The hinge of a pit grating lies in a channel that people walk over. This part closes the channel and stops the opened leaf.

From the hinge axis: the rim is 12 mm above, and the part must be flush with it. The frame's rear wall, 3 mm thick, has its outer face 22 mm behind and may be cut down to carry the part. Two fixed hinge plates stand beside it, 225 mm apart between faces. The hinge rod is 12 mm in diameter and can shift 1.5 mm any way. The leaf's end bar swings over with its face 18 mm from the rod's centre, and its edge lands on this part 18 mm behind the axis with 4.4 kN.

A wheel may press on it with 0.33 N/mm². Wet, outdoors, 2,000 a year.

A plain strip does both jobs: S235 flat bar, 32 x 4 mm, sawn to 224.6 mm so that it drops between the hinge plates.

The rod can rise to 7.5 mm above the axis, which leaves 4.5 mm below the rim. Stock 4 mm fits with 0.5 mm to spare.

The width runs from the wall's outer face to 10 mm in front of the axis. That front corner is 15.6 mm from the axis. The swinging bar comes to 16.5 mm at the worst of the play, so 0.9 mm is left.

The strip stands out 29 mm from the wall. Under a wheel it sees 0.33 x 29²/2 / (4²/6) = 52 MPa. The leaf lands 1 mm in front of the wall, so the stop load goes almost straight down. The strip is welded from behind, which keeps that bead off its top, and to the plates from above, where the beads are dressed flush with the rim. It is galvanized with the frame.

CAD program (FreeCAD, mm):

```python
"""Hinge cover. Lies on the rear wall between two lugs, flush with the rim, and is welded from behind.

Origin in the middle of the strip, 6 mm behind the hinge axis and 10 mm above it.
"""

import FreeCAD as App
import Part
from FreeCAD import Vector

SIZE = 520
SHEET = 3
GAP = 4  # beside and in front of each leaf
FLAT_T = 5  # side bars, end bands and lugs
ROOT = 0.2  # weld gap round a tenon, behind a lug and at each end of a cover
EAR_GAP = 3
COVER_W, COVER_T = 32, 4
HALF = SIZE / 2
INSIDE = HALF - SHEET
LEAF_W = INSIDE - 1.5 * GAP
BAND_L = LEAF_W - 2 * FLAT_T
LUG_X = (BAND_L - FLAT_T) / 2 - EAR_GAP  # from the middle of the leaf
COVER_L = 2 * (LUG_X - ROOT) - FLAT_T

result = Part.makeBox(COVER_L, COVER_W, COVER_T, Vector(-COVER_L / 2, -COVER_W / 2, -COVER_T / 2))
Part.show(result)
```
